Please design the bracket that holds a wing mirror out from the cab of a display model.

The cab wall is 1.5 mm ABS. Small glued feet, 4 mm high, stand on it with their centres 33 mm apart, one above the other; wall and feet are drilled to suit your part. The mirror's middle should be 35 mm from the wall. On its back is a lug 12 mm long with a vertical slot, which is cut to suit your part and glued.

The mirror weighs about 10 g. Sleeves brush past it, so count on 2 N fore or aft at the mirror, after which it must spring back. It should look slender and needn't be painted. There is one on each vehicle, ten a year.

At ten a year this should be one piece with no tooling: a U bent from wire. Both legs go through the feet into the wall, and the mirror is glued to the crossbar.

A 2 N brush puts 1 N on each leg, 31 mm beyond its foot. In 1.5 mm wire that is 31 / 0.33 = 94 MPa. Stainless 304 yields at about 200 MPa even when soft, so the arm springs back. It also stays bright without paint.

The legs are 33 mm apart and the crossbar lies 35 mm from the wall. Bends of 5 mm radius are gentle for this wire and leave 23 mm of straight bar, nearly twice what the mirror's lug needs, so its height can be adjusted before gluing. The legs run on through the 1.5 mm wall and end flush inside. With the feet, that gives each leg 5.5 mm of glued length.

The model, in FreeCAD:

```python
"""Mirror arm."""

import math

import FreeCAD as App
import Part
from FreeCAD import Vector

CAB_T = 1.5
MIRROR_ARM = (1.5, 33, 35, 5)


def hoop_corners(span, reach):
    """A U of wire whose legs go through the cab's wall."""
    return [
        Vector(-span / 2, 0, -CAB_T),
        Vector(-span / 2, 0, reach),
        Vector(span / 2, 0, reach),
        Vector(span / 2, 0, -CAB_T),
    ]


corners = hoop_corners(*MIRROR_ARM[1:3])
radius = MIRROR_ARM[3]
d = MIRROR_ARM[0]

start, left, right, end = corners
dx = Vector(radius, 0, 0)
dz = Vector(0, 0, radius)
k = 1 - math.sqrt(0.5)  # from a corner to the middle of its arc

path = Part.Wire([
    Part.LineSegment(start, left - dz).toShape(),
    Part.Arc(left - dz, left + (dx - dz) * k, left + dx).toShape(),
    Part.LineSegment(left + dx, right - dx).toShape(),
    Part.Arc(right - dx, right - (dx + dz) * k, right - dz).toShape(),
    Part.LineSegment(right - dz, end).toShape(),
])
profile = Part.Wire([Part.makeCircle(d / 2, start, left - start)])
wire = path.makePipeShell([profile], True, False)

result = wire
Part.show(result)
```
